We need the belly of a camera drone's body, 30,000 a year. Millimetres: x from the centreline, y toward the tail, z above ground.

- Upper shell: 66 wide, y −62 to 88, walls 1 mm. Behind each rear arm a fairing, open below, carries its side out to x ±40.2 at y 33.4 and runs back into the side at y 50. Seam at z 39, climbing to 45.6 between y −38 and −56.
- 1.7 mm screws from below, into the upper shell through ears with undersides at z 39 (±27.3, −32; ±28, −8) and z 44.2 (±28, 6; ±27.8, 45; ±34.4, 35.4).
- Frame's tail rests at z 39: x ±11.6 to ±19, y 79 to 83.
- Camera fork, 50.4 wide, swings freely ahead of y −41. Its ears (x to ±27.8, y −54 to −46, underside z 43.6) must land after 1 mm, with 11 N.
- Cooling fins reach down to z 29.5 and need air.
- Range sensor looks down at (0, 30), 8 × 6. Button: 6 mm hole at (0, 47).
- Tail sockets: USB-C at x −9, microSD at x 6.6, standing on a board at z 34.3 to 34.9.
- Rear arms' knuckles, 11.2 wide, radius 6.7, fold down about (±36.4, 22, 45), arms 43° off x.

Everything here opens either downward or toward the seam, so one PC-ABS moulding can do it with no slides. The USB and card mouths are notches that run up to the seam for that reason.

The belly is 0.92 mm thick and the sides 1.1 mm. With its outside at z 28, the belly clears the fins by 0.6 mm. Sixteen slots, 38 × 2.5 mm, let air in.

Each of the eight main screws sits in a deep well that rises to its ear, with 1.2 mm under the head. Ribs tie the wells to the sides. Two thin posts take the outer pair of screws.

Locating ribs stand 2 mm above the seam and set the upper shell in place. Two at the tail run on under the frame's ears.

The camera opening is 51.6 mm wide, so the fork can swing. A rib 1 mm below each fork ear and another 1 mm behind it catch the fork in a knock. Hollows in the flanks make room for the folding arms.

CAD program (FreeCAD, mm):

```python
"""Lower shell."""

import FreeCAD as App
import Part
from FreeCAD import Vector
import math

TRACK, WHEELBASE = 165, 130  # between the rotor axes
WALL, LIGHT_WALL, DRAFT, RIB_DRAFT, SHUT_OFF, GAP = 1.0, 0.92, 1.0, 0.6, 3.0, 0.15  # the light wall is for the belly and the screw wells
HALF_WIDTH, NOSE_Y, TAIL_Y, WAIST_Y = 33, -62, 88, 15
SIDE_R, NOSE_R, TAIL_R, NOSE_CORNER, TAIL_CORNER = 2500, 320, 260, 14, 21
SEAM_Z, BROW_Z, RAMP_Y = 39, 45.6, (-56, -38)  # the seam rises to the brow over the camera
BAY_HALF, BAY_Y = 25.8, -38  # the camera's opening in the lower shell
BELLY_Z, BELLY_EDGE_R, TUB_SIDE = 28, 9.5, 1.1
ROOT_SCREWS = [(s * x, y) for x, y in ((27.3, -32), (28, -8)) for s in (-1, 1)]  # in line with the front arms' walls
SHELL_SCREWS = ROOT_SCREWS + [(s * x, y) for x, y in ((28, 6), (27.8, 45)) for s in (-1, 1)]
ROOT_EAR_Z = (39, 40.6)
SHOULDER_SCREW, SHOULDER_EAR_D, SHOULDER_FLOOR = (-34.4, 35.4), 3.9, 1.3  # the outer screw behind the left rear arm
LOCATOR_Y, LOCATOR_X, LOCATOR_SET_BACK = (-1, 51), 18.2, 1.7  # ribs of the lower shell that set the upper one
VENT_Y, VENT_SIZE = (*range(-33, 18, 5), *range(54, 75, 5)), (38, 2.5)
SENSOR_AT, SENSOR_WINDOW, BUTTON_AT, BUTTON_D = (0, 30), (8, 6), (0, 47), 6
SENSOR_WELL_Z = 31.7
SENSOR_RIM = 1.2
USB_X, USB_HALF, CARD_X, CARD_HALF = -9, 5.6, 6.6, 8.2  # USB-C and microSD mouths
CLEAR_D = 2.0
WELL_D = 3.9
TIE = 1.15
ARM_ANGLE = {"front": 41, "rear": 43}
HINGE_X = 63
KNUCKLE_R = 6.7
SHOULDER_X = 52.5
SHOULDER_TIP = 2.4
SHOULDER_END_Y = 50
SHOULDER_HOLLOW = 1.3
KNUCKLE_Y = 5.6
SEAT_Y = (5.7, 14, 18.2, 19.4)
TILT_Y = -54
TILT_Z = 29.5
FORK_TOP = 15.7
EAR_X, EAR_Y, EAR_THICK, EAR_PLAY = 27.8, (0, 8), 1.6, 1  # in a knock the fork's ears land on ribs of the lower shell
FLANGE_Z = (44.2, 45.8)
TAIL_EAR_Y = (79, 83, 85.8)
MAIN_Z = (34.3, 34.9)

UP = Vector(0, 0, 1)


def flat(points):
    return Part.Face(Part.makePolygon(points + points[:1]))


def peg(x, y, d, z0, z1, draft=RIB_DRAFT):
    """A round boss or core pin, d across at z0, that narrows toward z1 (widens, with a negative draft)."""
    base, axis, long = Vector(x, y, z0), Vector(0, 0, z1 - z0), abs(z1 - z0)
    if not draft:
        return Part.makeCylinder(d / 2, long, base, axis)
    return Part.makeCone(d / 2, d / 2 - long * math.tan(math.radians(draft)), long, base, axis)


def rib(x0, x1, y0, y1, z0, z1, draft=RIB_DRAFT, frame=App.Placement()):
    """A block of these sizes at z0 that narrows toward z1 (widens, with a negative draft)."""
    (x0, x1), (y0, y1) = sorted((x0, x1)), sorted((y0, y1))
    lean = abs(z1 - z0) * math.tan(math.radians(draft))

    def level(z, e):
        points = [(x0 + e, y0 + e), (x1 - e, y0 + e), (x1 - e, y1 - e), (x0 + e, y1 - e)]
        return [frame.multVec(Vector(x, y, z)) for x, y in points]

    a, b = level(z0, 0), level(z1, lean)
    sides = [flat([a[k - 1], a[k], b[k], b[k - 1]]) for k in range(4)]
    return Part.Solid(Part.Shell([flat(a), flat(b), *sides]))


def both(*solids):
    """These solids, and their mirror images on the other side of the body."""
    return [*solids, *(s.mirror(Vector(0, 0, 0), Vector(1, 0, 0)) for s in solids)]


def corner(side, kind):
    """The frame of an arm in the product."""
    end, angle = (-1 if kind == "front" else 1), ARM_ANGLE[kind]
    turn = -end * angle if side < 0 else 180 + end * angle
    return App.Placement(Vector(side * TRACK / 2, end * WHEELBASE / 2, 0), App.Rotation(UP, turn))


LEFT_REAR = corner(-1, "rear")


def round_corner(y, end_r, r, end):
    """Centre of the right round corner between the side and the end arc about (0, y), and the angles where it meets them."""
    x = SIDE_R - HALF_WIDTH
    a, b, d = end_r - r, SIDE_R - r, math.hypot(x, y - WAIST_Y)
    side = math.atan2(y - WAIST_Y, x) + end * math.acos((b * b + d * d - a * a) / (2 * b * d))
    cx, cy = b * math.cos(side) - x, WAIST_Y + b * math.sin(side)
    return cx, cy, math.degrees(side), math.degrees(math.atan2(cy - y, cx))


def plan(inset, z):
    """The body's outline from above: four flat arcs with round corners."""
    side_x, nose_y, tail_y = SIDE_R - HALF_WIDTH, NOSE_Y + NOSE_R, TAIL_Y - TAIL_R
    nx, ny, n_side, n_end = round_corner(nose_y, NOSE_R, NOSE_CORNER, -1)
    tx, ty, t_side, t_end = round_corner(tail_y, TAIL_R, TAIL_CORNER, 1)
    arcs = [
        (-side_x, WAIST_Y, SIDE_R, n_side, t_side),
        (tx, ty, TAIL_CORNER, t_side, t_end),
        (0, tail_y, TAIL_R, t_end, 180 - t_end),
        (-tx, ty, TAIL_CORNER, 180 - t_end, 180 - t_side),
        (side_x, WAIST_Y, SIDE_R, 180 - t_side, 180 - n_side),
        (-nx, ny, NOSE_CORNER, 180 - n_side, 180 - n_end),
        (0, nose_y, NOSE_R, 180 - n_end, 360 + n_end),
        (nx, ny, NOSE_CORNER, 360 + n_end, 360 + n_side),
    ]
    return Part.Wire([Part.makeCircle(r - inset, Vector(x, y, z), UP, a, b) for x, y, r, a, b in arcs])


def half_width(y):
    return HALF_WIDTH - (y - WAIST_Y) ** 2 / (2 * SIDE_R)


def tub(inset):
    """The body below the seam, less inset at the belly and a little more at the sides."""
    levels = [plan(inset * TUB_SIDE / LIGHT_WALL + GAP + (SEAM_Z - z) * math.tan(math.radians(DRAFT)), z)
              for z in (BELLY_Z + inset, BROW_Z + 1 + inset)]
    body = Part.makeLoft(levels, True, True)
    belly_edges = [e for e in body.Edges if e.CenterOfMass.z < BELLY_Z + inset + 0.01]
    return body.makeFillet(BELLY_EDGE_R - inset, belly_edges)


def under_seam(half=HALF_WIDTH + 1):
    """All that lies under the seam between the shells."""
    line = [(NOSE_Y - 60, BROW_Z), (RAMP_Y[0], BROW_Z), (RAMP_Y[1], SEAM_Z), (TAIL_Y + 60, SEAM_Z), (TAIL_Y + 60, -20), (NOSE_Y - 60, -20)]
    return flat([Vector(-half, y, z) for y, z in line]).extrude(Vector(2 * half, 0, 0))


def shoulder(inset, z0, z1):
    """The fairing that carries the body's side out to the left rear arm."""
    def level(z):
        lean = inset + (z - SEAM_Z) * math.tan(math.radians(DRAFT))
        at = lambda x, y: LEFT_REAR.multVec(Vector(x, SEAT_Y[0] + 0.05 + y, z))
        face = at(SHOULDER_X + lean + 2 * inset, lean)
        tip = at(SHOULDER_X + lean + 2 * inset, SHOULDER_TIP + lean / 2)
        inner = at(HINGE_X + KNUCKLE_R, lean)
        end = Vector(0.7 - half_width(SHOULDER_END_Y) + lean, SHOULDER_END_Y, z)
        hollow = (end - tip).cross(UP)
        hollow.normalize()
        middle = (tip + end) * 0.5 + hollow * SHOULDER_HOLLOW
        rest = [end, Vector(inner.x, end.y, z), inner, face, tip]
        return Part.Wire([Part.Arc(tip, middle, end).toShape(), *(Part.makeLine(p, q) for p, q in zip(rest, rest[1:]))])
    return Part.makeLoft([level(z0), level(z1)], True, True)


def scoop(grow):
    """The hollow in the belly's side that the left rear arm folds into."""
    return rib(HINGE_X - 12, HINGE_X + KNUCKLE_R + 0.35 + grow, -KNUCKLE_Y - 0.4 - grow, SEAT_Y[0] + 0.1 + grow, SEAM_Z + 1, BELLY_Z - 1, -DRAFT, LEFT_REAR)


def port_notches():
    """The USB-C mouth and the card slot, open to the seam."""
    return [rib(USB_X - USB_HALF, USB_X + USB_HALF, TAIL_Y - 3.5, TAIL_Y + 1, MAIN_Z[0] - 0.6, SEAM_Z + 1, -3),
            rib(CARD_X - CARD_HALF, CARD_X + CARD_HALF, TAIL_Y - 4, TAIL_Y + 1, MAIN_Z[0] - 0.3, SEAM_Z + 1, -3)]


def ear_z(screw):
    """Underside and top of the ear that a shell screw clamps."""
    return ROOT_EAR_Z if screw in ROOT_SCREWS else FLANGE_Z


def sensor_well(grow, z0):
    """The well in the belly that the range sensor looks down, grown all round"""
    def level(z):
        r = 2 + grow + (SENSOR_WELL_Z - z) * math.tan(math.radians(SHUT_OFF))
        (x, y), u, v = SENSOR_AT, SENSOR_WINDOW[0] / 2 - 2, SENSOR_WINDOW[1] / 2 - 2
        centres = [(x + u, y + v), (x - u, y + v), (x - u, y - v), (x + u, y - v)]
        arcs = [Part.makeCircle(r, Vector(cx, cy, z), UP, 90 * k, 90 * k + 90) for k, (cx, cy) in enumerate(centres)]
        edges = []
        for k in range(4):
            edges += [Part.makeLine(arcs[k - 1].Vertexes[-1].Point, arcs[k].Vertexes[0].Point), arcs[k]]
        return Part.Wire(edges)
    return Part.makeLoft([level(z0), level(SENSOR_WELL_Z)], True, True)


def vent(y, z, height):
    """A slot with round ends across the belly."""
    r = VENT_SIZE[1] / 2
    x = VENT_SIZE[0] / 2 - r
    outline = Part.Wire([
        Part.makeLine(Vector(-x, y - r, z), Vector(x, y - r, z)),
        Part.Arc(Vector(x, y - r, z), Vector(x + r, y, z), Vector(x, y + r, z)).toShape(),
        Part.makeLine(Vector(x, y + r, z), Vector(-x, y + r, z)),
        Part.Arc(Vector(-x, y + r, z), Vector(-x - r, y, z), Vector(-x, y - r, z)).toShape(),
    ])
    return Part.Face(outline).extrude(Vector(0, 0, height))


def make_lower_shell():
    inner = []  # screw wells and locating ribs
    for x, y in SHELL_SCREWS:
        inner.append(peg(x, y, WELL_D + 2 * LIGHT_WALL - 0.2, ear_z((x, y))[0], BELLY_Z, -RIB_DRAFT))
        inner.append(rib(x, math.copysign(HALF_WIDTH, x), y - TIE / 2, y + TIE / 2, SEAM_Z - 0.5, BELLY_Z, -RIB_DRAFT))
    for y in LOCATOR_Y:
        wall = half_width(y) - WALL - 0.12
        inner += both(rib(wall - 2, wall, y - 0.6, y + 0.6, SEAM_Z + 2, BELLY_Z, -RIB_DRAFT),
                      rib(wall - 1, HALF_WIDTH, y - 0.6, y + 0.6, SEAM_Z - 0.2, BELLY_Z, -RIB_DRAFT))
    wall = TAIL_Y - WALL - LOCATOR_SET_BACK
    inner += both(rib(LOCATOR_X - 0.6, LOCATOR_X + 0.6, wall - 2, wall, SEAM_Z + 2, BELLY_Z, -RIB_DRAFT),
                  rib(LOCATOR_X - 0.6, LOCATOR_X + 0.6, wall - 1, TAIL_Y, SEAM_Z - 0.2, BELLY_Z, -RIB_DRAFT))
    inner += both(rib(LOCATOR_X - 0.6, LOCATOR_X + 0.6, TAIL_EAR_Y[0], wall, SEAM_Z + 2, BELLY_Z, -RIB_DRAFT).common(under_seam()))  # these two run on under the frame's tail ears
    rest, stop, top = TILT_Y + EAR_Y[0] + 1.5, TILT_Y + EAR_Y[1] + EAR_PLAY, TILT_Z + FORK_TOP  # one rib under each ear of the fork, and one behind it
    inner += both(rib(BAY_HALF + 0.4, HALF_WIDTH, rest - TIE / 2, rest + TIE / 2, top - EAR_THICK - EAR_PLAY, BELLY_Z, -RIB_DRAFT),
                  rib(BAY_HALF + 0.4, EAR_X + 2, stop, stop + TIE, top, BELLY_Z, -RIB_DRAFT),
                  rib(EAR_X, HALF_WIDTH, stop, stop + TIE, SEAM_Z + 1, BELLY_Z, -RIB_DRAFT))
    inner = inner[0].multiFuse(inner[1:]).removeSplitter().common(tub(WALL / 2))

    shell = tub(0).multiFuse(both(shoulder(GAP, SEAM_Z - SHOULDER_FLOOR, SEAM_Z + 0.5)))
    shell = shell.common(under_seam(half=HALF_WIDTH + 10))
    shell = shell.cut(tub(LIGHT_WALL).cut(both(scoop(WALL))))
    shell = shell.fuse(inner)
    shell = shell.multiFuse(both(peg(*SHOULDER_SCREW, SHOULDER_EAR_D, FLANGE_Z[0], SEAM_Z - 0.5, -RIB_DRAFT)))
    shell = shell.cut(both(peg(*SHOULDER_SCREW, CLEAR_D - 0.1, FLANGE_Z[0], SEAM_Z - SHOULDER_FLOOR, -0.5)))
    shell = shell.fuse(sensor_well(SENSOR_RIM, BELLY_Z + WALL / 2))
    shell = shell.cut(sensor_well(0, BELLY_Z - 1))
    shell = shell.cut([*both(scoop(0)), *port_notches()])
    shell = shell.cut(rib(-BAY_HALF, BAY_HALF, NOSE_Y - 5, BAY_Y, BROW_Z + 1, BELLY_Z - 1, -RIB_DRAFT))
    for x, y in SHELL_SCREWS:
        top = ear_z((x, y))[0]
        shell = shell.cut([peg(x, y, WELL_D - 0.2, top - 1.2, BELLY_Z - 1, -RIB_DRAFT), peg(x, y, CLEAR_D, top - 2, top + 1, 0)])
    # vents and button
    openings = [vent(y, BELLY_Z - 1, WALL + 2) for y in VENT_Y]
    openings.append(Part.makeCylinder(BUTTON_D / 2, WALL + 2, Vector(*BUTTON_AT, BELLY_Z - 1)))
    return shell.cut(openings).removeSplitter()


result = make_lower_shell()
Part.show(result)
```
